- Carries a drone motor on one face and cools its speed controller on the other.
- Datum: motor axis, x toward the aircraft's body; mm.
- Motor: foot 44 across, four M3 threads 5 deep on a 32 circle, at 45° to x.
- Controller: 42 × 24, lies flat against the lower face with a thermal pad, held by M2.5 screws at (±17.5, 0).
- Plastic housing: round room 68.6 across, with a ledge inside it open to 62. Four bosses 10 across, level with the ledge, reach into its opening; M3 screws come up through them at radius 29, at 45° to x.
- Cables pass at the +x edge, within 8 of the centreline.
- Loads: 50 N along the axis, 1.4 N·m about it.
- Rain reaches it, and cooling air must pass from the controller's side to the motor.
- Quantity: 240 a year.

The controller covers the motor's screws, so their heads must lie flush or it can't touch the plate. Countersunk M3 heads are 1.9 mm deep; a 3 mm plate leaves 1.1 mm under them and gives the housing's screws six turns of thread.

Strength asks less. Each corner carries 12.5 N over the 13 mm between its two screws, only 0.16 N·m.

Aluminium 6061 spreads the controller's heat, and anodising protects it from rain. The outline and openings are cut by laser, then the holes are drilled, countersunk and tapped in a jig.

The disc is 68 mm across, 0.3 mm clear of the housing all round. Three slots let air past the controller to the motor, placed between the screws so that metal runs straight from motor to ledge. A notch 18 mm wide passes the cables.

The model, in build123d:

```python
"""Motor plate."""

import math
from build123d import *

M3_CLEAR = 3.4
MOTOR_PLATE_T, MOTOR_PLATE_D = 3, 68
ESC_SCREWS = [(-17.5, 0), (17.5, 0)]
UP = (Align.CENTER, Align.CENTER, Align.MIN)
CUT = Mode.SUBTRACT


def ring_of(radius, angles):
    return [(radius * math.cos(math.radians(a)), radius * math.sin(math.radians(a))) for a in angles]


DIAGONALS = (45, 135, 225, 315)
MOTOR_SCREWS = ring_of(16, DIAGONALS)  # motor base: four M3 on a 32 circle
LEDGE_SCREWS = ring_of(29, DIAGONALS)


def post(d, z0, z1, spots=((0, 0),), mode=Mode.ADD):
    with Locations(*[(x, y, min(z0, z1)) for x, y in spots]):
        Cylinder(d / 2, abs(z1 - z0), align=UP, mode=mode)


def bore(d, z0, z1, spots=((0, 0),)):
    post(d, z0, z1, spots, CUT)


def countersink(d, starts, way):
    """The seat of an ISO 10642 head; way points into the work."""
    with Locations(*[Plane(origin=s, z_dir=way).location for s in starts]):
        Cone(1.12 * d, 0.5 * d, 0.62 * d, align=UP, mode=CUT)


# Carries the motor and cools its controller
with BuildPart() as plate:
    with BuildSketch():
        Circle(MOTOR_PLATE_D / 2)
        with Locations((MOTOR_PLATE_D / 2, 0)):
            RectangleRounded(22, 18, 3, mode=CUT)  # cable way
        with Locations((-26, 0)):
            SlotOverall(24, 8, rotation=90, mode=CUT)
        with Locations((0, -23), (0, 23)):
            SlotOverall(26, 12, mode=CUT)
        Circle(7, mode=CUT)
    extrude(amount=MOTOR_PLATE_T)
    bore(M3_CLEAR, 0, MOTOR_PLATE_T, MOTOR_SCREWS)
    countersink(3, [(x, y, 0) for x, y in MOTOR_SCREWS], (0, 0, 1))
    bore(3, 0, MOTOR_PLATE_T, LEDGE_SCREWS)
    bore(2.5, 0, MOTOR_PLATE_T, ESC_SCREWS)

result = plate.part
```
